In a drone's camera gimbal this link carries the roll motor from the pan motor. Taking the crossing of the two axes as datum, z up and y to the rear, the pan motor's turning face looks down at z = 61 mm, with three M2 threads on a 12 mm circle, and the roll motor's fixed face looks back at y = 50 mm, with three on an 18 mm circle; both motors are 25 mm across, with 5 mm bores for thin wires that also cross this link 22 mm above the roll axis. The camera sweeps 45 mm around the roll axis, as far back as y = 38 mm. A fixed 2 mm pin, 17 mm ahead of the pan axis, must stop the link just past 150 degrees each way. Two more 2 mm pins turn with the camera, 14.5 mm to each side of the roll axis and 4 mm above it; they reach back to y = 53 mm, and the link must stop them just past 40 degrees of roll each way. It carries up to 0.4 kg, and 300 are made yearly.

Two motor faces at right angles, 300 times a year, suit a bent strip: it needs no tooling and wastes less metal than milling from solid. I use 3 mm aluminium 5052-H32, laser cut.

In a hard landing at three times its weight, 0.4 kg acting 50 mm out makes 0.6 N m. The strip is 14 × 3 mm, and beside the wires' 6 mm hole 8 × 3 mm of it is left, so that is 50 MPa.

The 14 mm width also sets the stops. The strip's edge meets the fixed 2 mm pin at about 152 degrees from straight ahead, and the camera's two pins meet its edges above the roll motor at about 42 degrees of roll. Round pads, 25 mm across, back the motors at both ends.

The corner is cut off by two 45 degree bends instead of one square one. It still clears the camera's sweep, and the wires can follow the slope. The motor holes are drilled in a jig after bending, so that bending error does not shift the axes. An error in the bends' angle still tilts the roll axis by as much, which the gimbal's tilt motor takes up. Wires pass three 6 mm holes, which leave room for insulating bushes.

The model, in CadQuery:

```python
"""Pan arm."""

import math
import cadquery as cq

CLEAR = {2: 2.2, 2.5: 2.9, 3: 3.4, 4: 4.5}  # clearance holes
BLEND = 5.5  # inside corners where a pad meets the strip
GM_D = 25
GM_H = 12
GM_BORE = 5
GM_BASE_PCD = 18
GM_BELL_PCD = 12
LINK_T, LINK_W, LINK_NECK, LINK_BEND = 3, 14, 18, 4
YOKE_Y = 35
PAN_ARM_Y, PAN_ARM_Z, PAN_ARM_KNEE = YOKE_Y + LINK_T + GM_H, 58, 20
GIMBAL_BASE_Z = PAN_ARM_Z + LINK_T + GM_H
CABLE_HOLE = GM_BORE + 1
YOKE_CABLE = 22  # the leads cross a link this far from a motor's axis
UP, DOWN = (0, 0, 1), (0, 0, -1)


def polar(radius, degrees, centre=(0, 0)):
    return centre[0] + radius * math.cos(math.radians(degrees)), centre[1] + radius * math.sin(math.radians(degrees))


def ring_of(radius, count, start=0):
    return [polar(radius, start + 360 * k / count) for k in range(count)]


GM_BASE_HOLES, GM_BELL_HOLES = ring_of(GM_BASE_PCD / 2, 3, 90), ring_of(GM_BELL_PCD / 2, 3, 90)
PAN_MOTOR = cq.Plane((0, 0, GIMBAL_BASE_Z), (1, 0, 0), DOWN)
ROLL_MOTOR = cq.Plane((0, PAN_ARM_Y, 0), (-1, 0, 0), (0, -1, 0))


def motor_holes(motor, bell, depth, clear=CLEAR[2]):
    """The cable's way and three screw holes in what bears on a gimbal motor's base or bell."""
    return (
        cq.Workplane(motor)
        .workplane(offset=GM_H if bell else 0)
        .circle(CABLE_HOLE / 2)
        .pushPoints(GM_BELL_HOLES if bell else GM_BASE_HOLES)
        .circle(clear / 2)
        .extrude(depth if bell else -depth)
    )


def link_pad(plane):
    """A round pad for a gimbal motor with a narrower arm along +x."""
    neck = cq.Workplane("XY").box(LINK_NECK, LINK_W, LINK_T, centered=(False, True, False))
    pad = (
        cq.Workplane("XY")
        .circle(GM_D / 2)
        .extrude(LINK_T)
        .union(neck)
        .edges("|Z")
        .edges("<X")
        .fillet(BLEND)
    )
    return cq.Workplane(obj=pad.val().moved(plane.location))


def bends(*points):
    """The edges across the strip nearest to two corners of its edge view."""
    a, b = [cq.selectors.NearestToPointSelector((0, y, z)) for y, z in points]
    return a + b


PAN_ARM_PATH = [(0, PAN_ARM_Z), (PAN_ARM_Y - PAN_ARM_KNEE, PAN_ARM_Z), (PAN_ARM_Y, PAN_ARM_Z - PAN_ARM_KNEE), (PAN_ARM_Y, 0)]
MITRE = LINK_T * math.tan(math.radians(22.5))
PAN_ARM_OUTER = [
    (0, PAN_ARM_Z + LINK_T),
    (PAN_ARM_Y - PAN_ARM_KNEE + MITRE, PAN_ARM_Z + LINK_T),
    (PAN_ARM_Y + LINK_T, PAN_ARM_Z - PAN_ARM_KNEE + MITRE),
    (PAN_ARM_Y + LINK_T, 0),
]

arm = (
    cq.Workplane("YZ")
    .workplane(offset=-LINK_W / 2)
    .polyline(PAN_ARM_PATH + PAN_ARM_OUTER[::-1])
    .close()
    .extrude(LINK_W)
    .edges(bends(*PAN_ARM_PATH[1:-1]))
    .fillet(LINK_BEND)
    .edges(bends(*PAN_ARM_OUTER[1:-1]))
    .fillet(LINK_BEND + LINK_T)
)
arm = arm.union(link_pad(cq.Plane((0, 0, PAN_ARM_Z), (0, 1, 0), UP)))
arm = arm.union(link_pad(cq.Plane((0, PAN_ARM_Y, 0), UP, (0, 1, 0))))
arm = arm.cut(motor_holes(PAN_MOTOR, True, LINK_T))
arm = arm.cut(motor_holes(ROLL_MOTOR, False, LINK_T))
arm = arm.cut(
    cq.Workplane("XZ", origin=(0, PAN_ARM_Y, YOKE_CABLE)).circle(CABLE_HOLE / 2).extrude(-LINK_T)
)

result = arm
```
